The last intermediate gear of a micro servo turns on a fixed 1.17 mm pin and passes 0.10 N m to the output at stall. Both its partners lie on one axis 5.85 mm away: with heights from the surface it rests on, a ten-tooth pinion (module 0.25, 20°, shift +0.46) drives it at 3.7:1 between −0.2 and 1.4 mm, and it drives a 29-tooth wheel (module 0.3, 25°, shift −0.25) at 2.9:1 between 1.55 and 3.85 mm, with a total tooth force of 67 N. The housing's ceiling is at 4.5 mm, grease is the only lubricant, and 200,000 are wanted a year.

Tooth load rules here. On the output mesh, contact pressure is 0.418 × √(67 × 210,000 / (2.3 × 0.47)) ≈ 1,500 MPa, so the gear is hardened 42CrMo4.

The two ratios give a 37-tooth wheel with a 1.2 mm face and a ten-tooth pinion. The pinion's 25° flanks and 0.25 module shift make its roots thick, and 0.6 mm of metal remains between roots and bore. It begins at the wheel's face, where a hob has no room to run out, so both are metal injection moulded as one.

The gear is 4.35 mm long, which leaves 0.15 mm under the ceiling. The 1.2 mm bore runs almost the whole length, so 0.03 mm of play lets the wheel tilt very little. It is reamed before hardening. The pinion's upper tooth ends are chamfered for assembly.

CAD program (build123d, mm):

```python
"""Third gear."""

import math
from collections import namedtuple
from build123d import *

EDGE = 0.15
DECK_TOP = 15.4
CENTRES = 5.85
PIN_X = 0.0
MOTOR_X = 5.7
LOBE_CEILING = 21.85
Gear = namedtuple("Gear", "module teeth pressure shift thinning")
Stage = namedtuple("Stage", "pinion wheel")
ROOT_FILLET, TOOTH_CHAMFER = 0.38, 0.2  # in modules; at the end of a pinion, where its wheel slides into mesh
PIN_BORE = 1.2
WHEEL_GAP, END_PLAY = 0.2, 0.15  # between the faces of two wheels; between a gear and the case


def involute(angle):
    return math.tan(angle) - angle


def stage(module, pinion, wheel, centres, degrees=20, shift=0.42, backlash=0.04):
    """A pinion shifted against undercut, and the wheel that meets it at that centre distance. The backlash comes off the wheel."""
    pressure = math.radians(degrees)
    working = math.acos(module * (pinion + wheel) / 2 * math.cos(pressure) / centres)
    both = (pinion + wheel) * (involute(working) - involute(pressure)) / (2 * math.tan(pressure))
    return Stage(Gear(module, pinion, pressure, shift, 0), Gear(module, wheel, pressure, round(both - shift, 3), backlash))


STAGES = [stage(0.2, 10, 47, MOTOR_X - PIN_X), stage(0.2, 11, 47, CENTRES), stage(0.25, 10, 37, CENTRES, shift=0.46),
          stage(0.3, 10, 29, CENTRES, degrees=25, shift=0.25, backlash=0.035)]
FIRST_FACE = 0.7
SECOND_FACE = 0.7
THIRD_FACE = 1.2
FIRST_Z = DECK_TOP + END_PLAY
SECOND_Z = FIRST_Z + FIRST_FACE + WHEEL_GAP
THIRD_Z = SECOND_Z + SECOND_FACE + WHEEL_GAP
THIRD_H = LOBE_CEILING - END_PLAY - THIRD_Z
COLLAR_D = 4.8
PILOT_RECESS_D = COLLAR_D + 0.2
UP = (Align.CENTER, Align.CENTER, Align.MIN)
DOWN = (Align.CENTER, Align.CENTER, Align.MAX)


def polar(radius, degrees):
    return radius * math.cos(math.radians(degrees)), radius * math.sin(math.radians(degrees))


def tip_radius(gear):
    return gear.module * (gear.teeth / 2 + 1 + gear.shift)


def gear_plan(gear):
    """The outline of a spur gear, with a tooth on +X: involute flanks, radial under the base circle, and filleted roots."""
    module, teeth, pressure, shift, thinning = gear
    base, tip, root = module * teeth / 2 * math.cos(pressure), tip_radius(gear), module * (teeth / 2 - 1.25 + shift)
    at_base = (math.pi / 2 + 2 * shift * math.tan(pressure) - thinning / module) / teeth + involute(pressure)

    def half_tooth(radius):
        return math.degrees(at_base - involute(math.acos(min(base / radius, 1))))

    # The fillet touches the flank at the radius toe, and the root circle at the angle heel
    blend = ROOT_FILLET * module
    centre = root + blend
    toe = math.sqrt(centre ** 2 - blend ** 2)
    if toe < base:
        heel = half_tooth(base) + math.degrees(math.asin(blend / centre))
    else:
        toe, heel = math.hypot(base, math.sqrt(centre ** 2 - base ** 2) - blend), half_tooth(centre) + math.degrees(blend / base)
    start, crest, pitch = max(base, toe), half_tooth(tip), 360 / teeth
    radii = [start + (tip - start) * share for share in (0, 0.1, 0.3, 0.6, 1)]
    with BuildSketch() as plan:
        with BuildLine():
            for middle in (k * pitch for k in range(teeth)):
                for side in (-1, 1):
                    Spline(*[polar(r, middle + side * half_tooth(r)) for r in radii])
                    if toe < base:
                        Line(polar(toe, middle + side * half_tooth(toe)), polar(base, middle + side * half_tooth(base)))
                    RadiusArc(polar(toe, middle + side * half_tooth(toe)), polar(root, middle + side * heel), side * blend)
                ThreePointArc(polar(tip, middle - crest), polar(tip, middle), polar(tip, middle + crest))
                ThreePointArc(polar(root, middle + heel), polar(root, middle + pitch / 2), polar(root, middle + pitch - heel))
        make_face()
    return plan.sketch


def pinion_teeth(gear, height):
    """The teeth of a pinion, chamfered at the top."""
    crest = tip_radius(gear)
    with BuildPart() as teeth:
        extrude(gear_plan(gear), height)
        with Locations((0, 0, height)):
            Cone(crest - TOOTH_CHAMFER + height, crest - TOOTH_CHAMFER, height, align=DOWN, mode=Mode.INTERSECT)
    return teeth.part


wheel = STAGES[2].wheel
face = THIRD_FACE
pinion = STAGES[3].pinion
height = THIRD_H
bore = PIN_BORE
recess = 0.0

# Wheel and pinion are one metal moulding, since a hob cutting the pinion has no room to run out at the wheel's face
with BuildPart() as gear:
    extrude(gear_plan(wheel), face)
    add(pinion_teeth(pinion, height))
    if recess:
        Cone(PILOT_RECESS_D / 2 + recess, PILOT_RECESS_D / 2, recess, align=UP, mode=Mode.SUBTRACT)
    with Locations(Location((0, 0, recess), (180, 0, 0)), (0, 0, height)):
        CounterSinkHole(bore / 2, bore / 2 + EDGE, height, 60)

result = gear.part
```
